In a robot's elbow, three motors stand round one axis and drive three gears on it. This is the pinion on the motor that drives the rearmost gear. Distances run along the shaft from the motor shaft's shoulder.

- Shaft: Ø22, ends at 62 mm, with a 6 x 6 x 50 key.
- Mating gear: module 2, 54 teeth, 20° pressure angle, centre distance 90 mm. The teeth must mesh from 20 to 34 mm.
- An end washer clamps the pinion at 76 mm.
- On the mating gear's axis, two more gears turn close by: Ø112 from 41 to 55 mm, and Ø136 from 62 to 76 mm.
- Motor torque 11.5 N m, 18 N m at peak, up to 3,800 rpm, both directions.
- Flanks can't be ground after hardening.
- Grease lubrication; 400 a year.

Centre distance and module fix the teeth: 2 x 90 / 2 - 54 = 36, so the tip diameter is 76 mm. The tooth load is small, 18 / 0.036 = 500 N at peak, but the teeth run at 14 m/s and need accurate flanks.

Quenching would distort them, and they can't be ground afterwards. So the blank is tempered 42CrMo4, turned, broached and ground in the bore. The teeth are finish-hobbed on that bore, then gas-nitrided, which leaves the flanks as cut.

The long hub carries the end washer's force past the other gears. At Ø38 it clears the Ø136 gear by 90 - 68 - 19 = 3 mm. Over the keyway it still has 5.2 mm of wall.

The model, in CadQuery:

```python
"""Twist pinion."""

import math
import cadquery as cq

LEAD = 0.5
SPUR_BACKLASH = 0.02
KEY_DEPTH = {5: (3, 2.3), 6: (3.5, 2.8), 10: (5, 3.3)}  # in the shaft, in the hub
PINION_HUB = 38
PINION_LENGTH = 76


def flank(module, teeth, radii, backlash):
    """Half the angle that a 20 degree involute tooth takes at each radius."""
    base, involute = module * teeth / 2 * math.cos(math.radians(20)), lambda a: math.tan(a) - a
    return [(math.pi / 2 - backlash) / teeth + involute(math.radians(20)) - involute(math.acos(min(base / r, 1))) for r in radii]


def tooth_gaps(module, teeth, start, end):
    """The ring to cut from a blank to leave its spur teeth; one stands on +x."""
    radii = [module * (teeth / 2 + h) for h in (-1.25, -0.7, -0.2, 0.4, 1.05)]
    half = list(zip(radii, flank(module, teeth, radii, SPUR_BACKLASH)))
    sides = []
    for k in range(teeth):
        middle = 2 * math.pi * k / teeth
        for side in (-1, 1):
            sides.append([(r * math.cos(middle + side * a), r * math.sin(middle + side * a)) for r, a in half[::-side]])

    gaps = cq.Workplane("XY", origin=(0, 0, start)).circle(module * (teeth + 2) / 2 + 2)
    for side, following in zip(sides, sides[1:] + sides[:1]):
        gaps = gaps.spline(side).lineTo(*following[0])
    return gaps.close().extrude(end - start)


module, teeth, start, end = 2, 36, 20, 34
tip = module * (teeth + 2)
hub = PINION_HUB
length = PINION_LENGTH
bore = 22
key = (6, 6, 50)

# The turned blank, with a lead-in on every open edge
blank = (
    cq.Workplane("XZ")
    .polyline([
        (hub / 2 - LEAD, 0),
        (hub / 2, LEAD),
        (hub / 2, start),
        (tip / 2 - LEAD, start),
        (tip / 2, start + LEAD),
        (tip / 2, end - LEAD),
        (tip / 2 - LEAD, end),
        (hub / 2, end),
        (hub / 2, length - LEAD),
        (hub / 2 - LEAD, length),
        (bore / 2 + LEAD, length),
        (bore / 2, length - LEAD),
        (bore / 2, LEAD),
        (bore / 2 + LEAD, 0),
    ])
    .close()
    .revolve(360, (0, 0, 0), (0, 1, 0))
)

# A hub's keyway, on its +x side
reach = bore / 2 + KEY_DEPTH[key[0]][1]
keyway = cq.Workplane("XY").box(reach, key[0], length, centered=(False, True, False))

result = blank.cut(tooth_gaps(module, teeth, start, end)).cut(keyway)
```
